The cap closes the top of a robot's lift column and carries its emergency stop button. Datum: the lift screw's axis, and the upper face of the column's top plate; x forward, in mm.

The column's outline runs from x −138 to 102, y ±70, with corner radii of 50 at the rear and 10 in front. The plate has M4 threads at (81, ±52) and (−58, ±52). Under the cap stand a brake 39 across and 12 high on the axis, and a switch 14 high at x 87.

The button needs a 22.3 hole at x 33. Its contacts reach 47 below the cap's outside and may dip into a window in the plate, 24 × 42 and 12 deep. People strike the button hard from above. Three marker feet, 28 across, are glued on top at (80, −50) and (−76, ±48). Indoors; 5 a year.

A blow on the button must go into the plate, not into a thin rim. So the cap is a shell with 2.5 mm walls, a 5 mm top and four 13 mm posts that stand on the plate at its threads. Posts, walls and the rounded outline come out in one piece when printed in PA12 powder, and five a year would not pay for a mould. It is painted white.

The top is twice as thick as the walls, for a hard blow. The nearest posts stand 71 mm from the button, and between the side walls, 135 apart, the top is a flat plate, loaded through the button's 29 mm collar. If it were 2.5 mm thick like the walls, a blow of 500 N would bend it at about 95 N/mm², even with its edges taken as fixed; printed PA12 breaks at about 48. A top of 5 mm brings the stress down to about 24 with fixed edges. The 2.5 mm walls can hardly hold so thick a top from turning at its edges; with edges free to turn it is about 31, or about 35 at the collar's rim if the button, clamped tight, is taken as a rigid plug in its hole. Both are still below 48. Buttons for 22 mm holes commonly clamp on walls of up to 6 mm. The button's fixing collar, under the top, must start 5 mm below the cap's outside, not 2.5; this is asked of the button's designer.

The top lies 44 mm up. The contacts then end 3 mm below the plate's face, inside its window, and brake and switch have ample room. The M4 heads sit deep in the posts, on 6 mm of nylon, so short screws do and nothing stands out on top.

The top edge is rounded by 5 mm. At the rear the cap slopes down at 42° to a 5 mm skirt; the slope ends at x −95, behind the rear marker feet. One compromise: the front right screw lies under a marker foot, which must come off before the cap does.

The part in CadQuery (millimetres):

```python
"""Column cap."""

import math
import cadquery as cq

M4_CLEAR, M4_RECESS = 4.5, 8
WALL = 2.5
COLUMN_FRONT = 102
COLUMN_REAR = -138
COLUMN_HALF = 70
FRONT_R = 10
REAR_R = 50
CAP_H = 44
CAP_TOP = 5  # thickness of the top, which takes the blows on the stop button
CAP_EDGE = 5
CAP_POSTS = [(81, 52), (81, -52), (-58, 52), (-58, -52)]
CAP_SKIRT, CAP_LEAN = 5, 42
STOP_X = 33
STOP_HOLE = 22.3

LEAN = math.radians(CAP_LEAN)
CAP_SLOPE = cq.Plane(
    origin=(COLUMN_REAR, 0, CAP_SKIRT),
    xDir=(math.cos(LEAN), 0, math.sin(LEAN)),
    normal=(-math.sin(LEAN), 0, math.cos(LEAN)),
)


def cap_body(wall, top=0):
    """The column's section, cut off by a slope at the rear; its sides lie in by wall, its top by top."""
    above_slope = cq.Workplane(CAP_SLOPE).workplane(offset=-wall).rect(600, 400).extrude(300)
    return (
        cq.Workplane("XY", origin=((COLUMN_REAR + COLUMN_FRONT) / 2, 0, -wall))
        .box(
            COLUMN_FRONT - COLUMN_REAR - 2 * wall,
            2 * (COLUMN_HALF - wall),
            CAP_H - top + wall,
            centered=(True, True, False),
        )
        .edges("|Z and <X").fillet(REAR_R - wall)
        .edges("|Z and >X").fillet(FRONT_R - wall)
        .faces(">Z").edges().fillet(CAP_EDGE - wall)
        .cut(above_slope)
    )


posts = cq.Workplane("XY").pushPoints(CAP_POSTS).circle(13 / 2).extrude(CAP_H - 1)

result = (
    cap_body(0)
    .cut(cap_body(WALL, CAP_TOP))
    .union(posts)
    .faces(">Z").workplane(origin=(0, 0, CAP_H))
    .pushPoints(CAP_POSTS)
    .cboreHole(M4_CLEAR, M4_RECESS, CAP_H - 6)
    .faces(">Z").workplane(origin=(0, 0, CAP_H))
    .pushPoints([(STOP_X, 0)])
    .hole(STOP_HOLE, 2 * CAP_TOP)
)
```
